This piece closes the top of a double-walled filler for liquid nitrogen. Datum: the mouth, z = 0, on the filler's axis.

- Outer tube: mild steel, 45 × 2, ends square at z = -22. It is at room temperature.
- Inner tube: stainless, 32 × 0.6, ends at z = -1.5. It is cold.
- A centring spider, 38 across and 1.5 thick, must lie flush with the mouth.

Between the tubes is vacuum, so both joints must be leak-tight. They are made by hand. The tubes may touch this piece but not each other, and the inner one must not be bridged to the outer further down. The inner tube pulls down with about 140 N. Nitrogen splashes over the mouth at every fill. Make 60 a year.

Liquid nitrogen lands on this piece, and mild steel turns brittle at that temperature, so it is 304L, turned from bar.

A spigot, 40.6 across and 4 long, enters the outer tube's 41 bore and centres it for welding. Spigot and hub are bored to 37, which leaves 2.5 all round the cold tube. The two meet only at the mouth.

There a web 1.5 thick has a 32.25 hole for the inner tube. The tube ends flush with the web's upper face, so the weld is made from above, in the open. The web is thin because the tube wall is only 0.6: a heavy edge would draw off the heat and the tube would burn through first. The 140 N is a small load for it.

The recess above the web is 38.5 across and 1.5 deep, which lets the spider lie flush. The mouth ends in a disc 58 across and 3 thick.

CAD program (build123d, mm):

```python
"""Neck flange."""

from build123d import *

EDGE = 0.7
WELD_GAP = 0.2
PORT_PLAY = 0.25  # on the inner tube's diameter, and all round the spider
FILL_D, FILL_TO, MOUTH = 45, 88, 110
HUB_D, HUB_BLEND, DISC_D, DISC_T = 42, 4, 58, 3
FILL_WALL = 2
HUB_BORE = 37
HUB_SPIGOT = 4
TUBE_D = 32
SPIDER_D = 38
SPIDER_T = 1.5


def turned(section):
    """A round piece, from the (r, z) corners of its section."""
    with BuildPart() as piece:
        with BuildSketch(Plane.XZ):
            Polygon(*section, align=None)
        revolve(axis=Axis.Z)
    return piece.part


def neck_flange_lines():
    """Outside and bore, from the spigot up to the mouth at z = 0. The spider's recess leaves a thin web to weld the fill tube to."""
    seat, spigot, hole = FILL_TO - MOUTH, FILL_D / 2 - FILL_WALL - WELD_GAP, (TUBE_D + PORT_PLAY) / 2
    recess = SPIDER_D / 2 + PORT_PLAY
    outside = [(spigot - EDGE, seat - HUB_SPIGOT), (spigot, seat - HUB_SPIGOT + EDGE), (spigot, seat),
               (FILL_D / 2, seat), (FILL_D / 2, seat + 1), (HUB_D / 2, seat + HUB_BLEND), (HUB_D / 2, -DISC_T),
               (DISC_D / 2 - EDGE, -DISC_T), (DISC_D / 2, EDGE - DISC_T), (DISC_D / 2, -EDGE), (DISC_D / 2 - EDGE, 0)]
    return outside, [(HUB_BORE / 2, seat - HUB_SPIGOT), (HUB_BORE / 2, -DISC_T), (hole + EDGE / 2, -DISC_T), (hole, EDGE / 2 - DISC_T),
                     (hole, -SPIDER_T), (recess, -SPIDER_T), (recess, 0)]


outside, bore = neck_flange_lines()

result = turned(outside + bore[::-1])
```
